Glass held in a laboratory clamp must touch nothing hard, so each of the clamp's three metal fingers wears a soft cover; that makes 150,000 a year. From its root, a round finger tapers from 6.3 to 5.6 mm, bends 40 degrees on a 6 mm radius about a corner 24 mm out, and tapers on to a round end 5 mm across, centred 20.5 mm from that corner. One finger closes midway between two others whose axes are 23 mm apart, and must not rub on them. The cover is squeezed with up to 56 N against necks and tubes of 5 to 70 mm, at 0 to 60 °C, is wiped with 70% ethanol, and has to stay on without glue.

The cover follows the finger with an even wall of 0.9 mm, closed over the round tip. That makes a covered finger about 7.3 mm thick at the bend, so 11.5 − 7.3 = 4.2 mm stays free between neighbours.

Its bore is 0.4 mm smaller than the finger all along, and the stretch holds it on. TPE is soft enough for that, and grips glass well.

The shape here has the finger's bend, but isn't stretched. It is moulded as a straight sleeve, because a straight tapered core draws out simply, and takes its bend when pushed on. The gate is at the closed tip, so that the melt flows evenly round the core and keeps it central. The open end is rounded by 0.5 mm.

CAD program (OpenSCAD, mm):

```openscad
// Cover.

$fn = 96;

FINGER_ROOT = 24;
FINGER_TIP = 20.5;
FINGER_BEND = 40;
BEND_R = 6;
// under the covers
ROOT_D = 6.3;
BEND_D = 5.6;
TIP_D = 5;
// the cover is a straight sleeve, stretched and bent as it is pushed on
COVER_WALL = 0.7;
COVER_GRIP = 0.4;
RIM_FILLET = 0.5;
eps = 0.01;

// A round body along X from its [radius, place along the axis] outline.
module turned(outline) {
    rotate([0, 90, 0])
        rotate_extrude()
            polygon(outline);
}

// A bent, tapering finger from the origin along -X, with every radius larger by grow.
// Its root end is rounded by edge, or else runs on past the origin by over.
module finger(grow = 0, edge = 0, over = 0) {
    root_r = ROOT_D / 2 + grow;
    bend_r = BEND_D / 2 + grow;
    tip_r = TIP_D / 2 + grow;
    lead = BEND_R * tan(FINGER_BEND / 2);
    knuckle = lead - FINGER_ROOT;
    taper = atan((root_r - bend_r) / -knuckle);
    edge_r = root_r - edge * tan(taper) - edge / cos(taper);  // centre of the rounding
    rim = edge > 0
        ? [for (i = [0:16]) let (a = i / 16 * (90 + taper))
            [edge_r + edge * sin(a), edge * (cos(a) - 1)]]
        : [[root_r + over * tan(taper), over]];

    // root
    turned(concat(
        [[0, over]],
        rim,
        [[bend_r, knuckle], [bend_r, knuckle - eps], [0, knuckle - eps]]
    ));

    // knuckle
    translate([knuckle, -BEND_R, 0])
        rotate([0, 0, 90])
            rotate_extrude(angle = FINGER_BEND)
                translate([BEND_R, 0])
                    circle(bend_r);

    // tip
    translate([-FINGER_ROOT, 0, 0])
        rotate([0, 0, FINGER_BEND])
            turned(concat(
                [[0, eps - lead], [bend_r, eps - lead], [bend_r, -lead]],
                [for (i = [0:24]) let (a = i * 90 / 24)
                    [tip_r * cos(a), -FINGER_TIP - tip_r * sin(a)]]
            ));
}

difference() {
    finger(COVER_WALL, edge = RIM_FILLET);
    finger(-COVER_GRIP / 2, over = eps);
}
```
